A wheeled medical console needs a cross member under the front of its base plate to carry two swivel castors. Datum: the plate's underside on the centreline; x runs aft, y sideways.

- The plate is 4 mm steel, 86 mm above the floor, and ends near y = ±160. It has 6.6 mm holes at x ±8, y ±100, for screws put in from above.
- Castors: M10 stems 15 mm long, at x −8, y ±160. Each stands 70 mm high from seat to floor and trails by 22 mm in any direction.
- Each end also holds the front cover's lower edge with an M4 screw along y, at x +6, 8 mm below the plate. The cover's blocks bear at y = ±178.
- Load: 400 N upward at each castor.
- Indoor use, with wet floors at times.
- 150 a year.

The plate's height less the castor's leaves 86 − 70 = 16 mm, so standard flat bar of 40 × 16 mm fits as it comes. It is sawn to 356 mm, which brings both ends to the cover's blocks, then drilled and tapped in a jig. No face needs milling.

The 15 mm stems find thread over their full length and stop 1 mm short of the top face. The four M6 holes are tapped right through, so the bar needs no nuts underneath.

The plate ends at the castors, so I let the bar carry them alone. With the wheel trailing outward, the lever from the bolts is 160 + 22 − 100 = 82 mm, and 400 N gives 33 N·m. Across the two M6 holes, 28 mm of width remains: 28 × 16² / 6 = 1,195 mm³, or 27 MPa. Aluminium 6061-T6 carries that with ample reserve for sills. The M4 threads in the ends are 11 mm deep and pass clear of the castor holes.

The model, in build123d:

```python
"""Castor bar. The brief's x = 0 lies at x = -202 here; z = 0 is the plate's underside."""

from build123d import *

UP = (0, 0, 1)
SIDES = (-1, 1)
PITCH = {3: 0.5, 4: 0.7, 5: 0.8, 6: 1, 8: 1.25, 10: 1.5, 12: 1.75}
SKIRT_SCREW = (-196, 78)  # x, z
BASE_Z = 86
BAR_X, BAR_W, BAR_T, BAR_HALF_L = -202, 40, 16, 178
CASTOR_AT = (-210, 160)
BAR_BOLTS = [(BAR_X + x, y) for x in (-8, 8) for y in (-100, 100)]


def facing(point, way, across=None):
    return Location(Plane(origin=point, x_dir=across, z_dir=way) if across else Plane(origin=point, z_dir=way))


def at_z(z, points):
    return [(x, y, z) for x, y in points]


def block(x0, x1, y0, y1, z0, z1, mode=Mode.ADD):
    with Locations(((x0 + x1) / 2, (y0 + y1) / 2, (z0 + z1) / 2)):
        Box(abs(x1 - x0), abs(y1 - y0), abs(z1 - z0), mode=mode)


def bore(points, way, d, depth):
    """Holes whose mouths lie at the points and look along way."""
    with Locations(*[facing(p, way) for p in points]):
        Cylinder(d / 2, depth, align=(Align.CENTER, Align.CENTER, Align.MAX), mode=Mode.SUBTRACT)


def tapped(points, way, d, depth):
    """Blind tapped holes: the core hole runs two pitches past the thread."""
    bore(points, way, d, depth)
    bore(points, way, round(d - PITCH[d] + 0.001, 1), depth + 2 * PITCH[d])


with BuildPart() as bar:
    block(BAR_X - BAR_W / 2, BAR_X + BAR_W / 2, -BAR_HALF_L, BAR_HALF_L, -BAR_T, 0)
    bore(at_z(0, BAR_BOLTS), UP, 6, BAR_T)
    for side in SIDES:
        bore([(CASTOR_AT[0], side * CASTOR_AT[1], 0)], UP, 10, BAR_T)
        tapped([(SKIRT_SCREW[0], side * BAR_HALF_L, SKIRT_SCREW[1] - BASE_Z)], (0, side, 0), 4, 11)

result = bar.part
```
